Three of these plates, stacked, make one finger of a parallel claw. Six go into each robot, so we need 1,800 a year, and both hands must use the same plate.

Put the datum at the front pivot, where two links hold the finger; x points outward from the claw's centreline, y forward. The rear pivot, on a crank, is at x = 9.25, y = -20.5. Both pivots are M3 screws. The stack has to fit into a gap of 6.4 mm between crank and lower link, and turn freely.

The claw is shut when the front pivot stands 6.36 mm from the centreline. Objects are gripped between 26 and 36 mm ahead of it: anything from a card to a 45 mm block, up to 100 g. A stalled servo can press the jaw with 52 N. Play in the pivots lets the jaws splay slightly under load.

Three plates of 2 mm make 6 mm, which leaves 0.4 mm of play in the gap. I laser-cut them from 5052 with the jaw's shape included, so a thick finger needs no milling. The two pivot holes are then reamed to 3.05 mm in a jig, which keeps play low and the three plates in line. A 3.2 mm hole near the tip takes a third screw, so the stack can't fan out.

The jaw face is 9 mm long and toes in by 1°. When the pivots' play is taken up under load, the faces come flat. Five notches, 0.4 mm deep at 1.5 mm pitch, give it grip.

Between the front pivot and the jaw the finger narrows from about 6.6 to 5.9 mm. With 52 N at the jaw, the stack is bent most near the pivot, to about 30 MPa, well within the sheet's yield. The plate is the same turned over, so it serves both fingers. Tumbling takes off the burrs.

The part in CadQuery (millimetres):

```python
"""Finger plate."""

import math
import cadquery as cq

SHEET = 2
M3_HOLE = 3.2  # ISO 273, fine
PIVOT_HOLE = 3.05  # reamed, for the M3 screws that are the claw's pivots
MODULE = 1.5
GEAR_TEETH = 19
GEAR_X, GEAR_REACH = MODULE * GEAR_TEETH / 2, 69.5
LINK_X, LINK_REACH = 5, 90
CRANK_R = 4.8
FINGER_HEEL = (GEAR_X - LINK_X, GEAR_REACH - LINK_REACH)  # finger: x outward, y forward from the link's pivot
FINGER_TIP = (-1.5, 29)
JAW_X, JAW_FROM, JAW_TO = -6.2, 26.5, 35.5
JAW_TOE = 1  # degrees inward: the faces lie flat once the pivots' play is taken up
JAW_TIP_X = JAW_X - (JAW_TO - JAW_FROM) * math.tan(math.radians(JAW_TOE))
FINGER_BACK = [(4.8, 5), (3.5, JAW_TO)]
FINGER_NECK = [(-1.8, 22), (-1.8, 5.5)]
FINGER_KNUCKLE_R = 4.5
SERRATIONS, SERRATION_PITCH, SERRATION_DEPTH = 5, 1.5, 0.4


def polar(radius, angle, centre=(0, 0)):
    a = math.radians(angle)
    return (centre[0] + radius * math.cos(a), centre[1] + radius * math.sin(a))


lean = math.degrees(math.atan2(-FINGER_HEEL[1], -FINGER_HEEL[0]))
heel = [polar(CRANK_R, lean + turn, FINGER_HEEL) for turn in (90, 180, 270)]
knuckle = [polar(FINGER_KNUCKLE_R, angle) for angle in (135, 170, lean + 90)]

finger = (
    cq.Workplane("XY", origin=(0, 0, -SHEET / 2))
    .moveTo(*heel[0])
    .threePointArc(heel[1], heel[2])
    .lineTo(*FINGER_BACK[0])
    .lineTo(*FINGER_BACK[1])
    .lineTo(JAW_TIP_X, JAW_TO)
    .lineTo(JAW_X, JAW_FROM)
    .lineTo(*FINGER_NECK[0])
    .lineTo(*FINGER_NECK[1])
    .lineTo(*knuckle[0])
    .threePointArc(knuckle[1], knuckle[2])
    .close()
    .extrude(SHEET)
)
for corner, radius in ((FINGER_BACK[0], 20), (FINGER_BACK[1], 5), (FINGER_NECK[0], 3), (FINGER_NECK[1], 3)):
    finger = finger.edges("|Z").edges(cq.selectors.NearestToPointSelector((*corner, 0))).fillet(radius)

serrations = (
    cq.Workplane("XY", origin=((JAW_X + JAW_TIP_X) / 2, (JAW_FROM + JAW_TO) / 2, -SHEET))
    .transformed(rotate=(0, 0, JAW_TOE))
    .rarray(1, SERRATION_PITCH, 1, SERRATIONS)
    .polygon(4, 2 * SERRATION_DEPTH)
    .extrude(2 * SHEET)
)

result = (
    finger.cut(serrations)
    .faces(">Z")
    .workplane(origin=(0, 0, 0))
    .pushPoints([(0, 0), FINGER_HEEL])
    .hole(PIVOT_HOLE)
    .pushPoints([FINGER_TIP])
    .hole(M3_HOLE)
)
```
